A robot's deck stands on a rocking wheel unit through two short pivot pins. Each pin turns in a bush, and this part hangs that bush under the deck.

Datum: a 4 mm dowel hole in the deck's underside; x forward, y toward the pin's collar, z up.
- M5 nuts sit in the deck at x = ±12, y = 0.
- The pin's axis runs along y at z = -30.5. The pin is 8 mm, enters from +y and ends at y = -1.8. Its 15 mm collar faces the part at y = 9.2.
- The bush is bought: 8 x 10 x 9.5 mm, with a 1 mm flange of 15 mm. Leave about 0.2 mm of end play at the collar.
- The wheel unit swings up to 3.5° round the pin. Stay within x = -45 to 20 and above z = -55, screw heads included.
- Loads: 300 N upward in shocks, 65 N fore and aft.
- Needed: 4,000 a year, for left and right.

The deck's weight presses this part straight onto the pin, so a plain block in compression is enough. I saw it from 6061-T6 flat bar, 35 x 16 x 42 mm, and machine only the deck face and the holes.

The collar and the bush's flange set the position of the +y face: 9.2 - 0.2 - 1 = 8 mm. A 16 mm thickness therefore puts the dowel in the middle, and the same block turned half round serves the other side.

The 10 mm seat lies 30.5 mm below the deck face, with 6.5 mm of metal under it and a countersink that leads the bush in. It is reamed from the deck face and the dowel hole, which set the pivot's height and place. Two 5.5 mm holes run the full height beside it, 4.25 mm clear of the seat, for long screws from below. Fore and aft, 65 N × 30.5 mm is 2 N m, or 83 N over the 24 mm between the screws.

The part in CadQuery (millimetres):

```python
"""Pivot block. The origin is on the dowel, in the face that meets the deck. The bush goes in from +y."""

import math
import cadquery as cq

CLEAR = {3: 3.4, 4: 4.5, 5: 5.5, 6: 6.6}
DOWEL_PRESS = 3.98
DOWEL_DRILL = (3.8, 9)
LEAD_IN = 0.5
WHEEL_D = 75
AXLE_Z = WHEEL_D / 2
DECK_Z = 68
PIVOT_BUSH = dict(bore=8, outside=10, length=9.5, flange=15, wall=1)
PIVOT_BLOCK, PIVOT_SCREWS = (35, 16, 42), [(-12, 0), (12, 0)]


def turned(*corners):
    """A body of revolution about z, from corners (r, z)."""
    return cq.Workplane("XZ").polyline(corners).close().revolve(360, (0, 0), (0, 1))


def drill_point(d):
    return d / 2 / math.tan(math.radians(59))


def dowel_hole():
    """A blind reamed hole, down from z = 0, with the drill's point."""
    d, depth = DOWEL_DRILL
    return turned(
        (0, 0),
        (DOWEL_PRESS / 2, 0),
        (DOWEL_PRESS / 2, LEAD_IN - depth),
        (d / 2, LEAD_IN - depth),
        (d / 2, -depth),
        (0, -depth - drill_point(d)),
    )


length, width, height = PIVOT_BLOCK
bore = PIVOT_BUSH["outside"]
block = (
    cq.Workplane("XY")
    .rect(length, width)
    .extrude(-height)
    .pushPoints(PIVOT_SCREWS)
    .hole(CLEAR[5])
    .copyWorkplane(cq.Workplane("ZX", origin=(0, width / 2, 0)))
    .pushPoints([(AXLE_Z - DECK_Z, 0)])
    .cskHole(bore, bore + 2 * PIVOT_BUSH["wall"], 90)
    .cut(dowel_hole())
)

result = block
```
